The pin on which a 3 t chain hoist hangs, and on which both jaws of a beam clamp swing.

1. Load: 29.4 kN at mid-length, square to the axis; 44 kN proof load without yielding; no break below 118 kN.
2. The hoist's hook is 28 mm thick with a 35 mm mouth, and must stay central.
3. Measured from mid-length, 8 mm cheeks sit at 29 to 37 mm and 38 to 46 mm on each side. All have 22 mm holes and must swing freely.
4. A 10 mm rivet runs along the pin's axis and clamps a 30 mm washer against each end face. The washers must not pinch the cheeks.
5. Outdoor use. 3,000 a year.

Bending governs. Half the load acts at 37.5 mm, midway across each pair of cheeks, which makes 552 N m. A 25 mm waist bored 10.2 mm has a modulus of 1,491 mm³, so it sees 370 MPa at the rating and 555 MPa at proof load. Mild steel would yield. I turn the pin from 42CrMo4 and harden it to 38 HRC, with a yield near 1,000 MPa; full plastic bending comes at about 4.4 times the rating.

The waist is a shallow arc, 32 mm long, in a 31 mm barrel. It centres the hook, and the 35 mm mouth passes even the full barrel.

The barrel is 57 mm long in the 58 mm gap. Journals of 21.6 mm turn in the 22 mm holes, with a 0.5 mm radius at the shoulder. The overall length of 93.5 mm exceeds the 92 mm across the cheeks, so the washers seat on the pin and leave 1.5 mm of play.

The model, in OpenSCAD:

```openscad
// Suspension pin.

$fn = 96;

PLATE_T = 8;  // levelled coil plate, EN 10051: within 0.3
PIVOT_HOLE = 22;
OUTER_SPAN = 76;  // between the plates of the outer jaw
SIDE_PLAY = 1;  // outlasts the scatter of the plates' thickness, and the coat
INNER_SPAN = OUTER_SPAN - 2 * (PLATE_T + SIDE_PLAY);
JOURNAL_PLAY = 0.4;
EDGE = 0.5;
BARREL_D = 31;
BARREL_L = INNER_SPAN - SIDE_PLAY;
// seat for the hook of a 3 t hoist
WAIST_D = 25;
WAIST_L = 32;
END_PLAY = 1.5;  // of the outer jaw between the washers
PIN_GRIP = OUTER_SPAN + 2 * PLATE_T + END_PLAY;
PIN_ROOT_R = 0.5;
RIVET_D = 10;  // the hardened pin can't be upset, so a soft rivet runs through it and forms both heads
PIN_BORE = RIVET_D + 0.2;

journal = (PIVOT_HOLE - JOURNAL_PLAY) / 2;
face = PIN_GRIP / 2;
waist_depth = (BARREL_D - WAIST_D) / 2;
waist_r = (pow(WAIST_L / 2, 2) + pow(waist_depth, 2)) / (2 * waist_depth);

// upper half of the section, from the bore outwards
module half_profile() {
    polygon(concat(
        [
            [PIN_BORE / 2, 0],
            [BARREL_D / 2, 0],
            [BARREL_D / 2, BARREL_L / 2]
        ],
        [for (a = [270:-15:180])
            [journal + PIN_ROOT_R + PIN_ROOT_R * cos(a),
             BARREL_L / 2 + PIN_ROOT_R + PIN_ROOT_R * sin(a)]],
        [
            [journal, face - EDGE],
            [journal - EDGE, face],
            [PIN_BORE / 2 + EDGE, face],
            [PIN_BORE / 2, face - EDGE]
        ]
    ));
}

module waist() {
    translate([WAIST_D / 2 + waist_r, 0])
        circle(r = waist_r, $fn = 360);
}

module pin() {
    rotate_extrude()
        difference() {
            union() {
                half_profile();
                mirror([0, 1]) half_profile();
            }
            waist();
        }
}

pin();
```
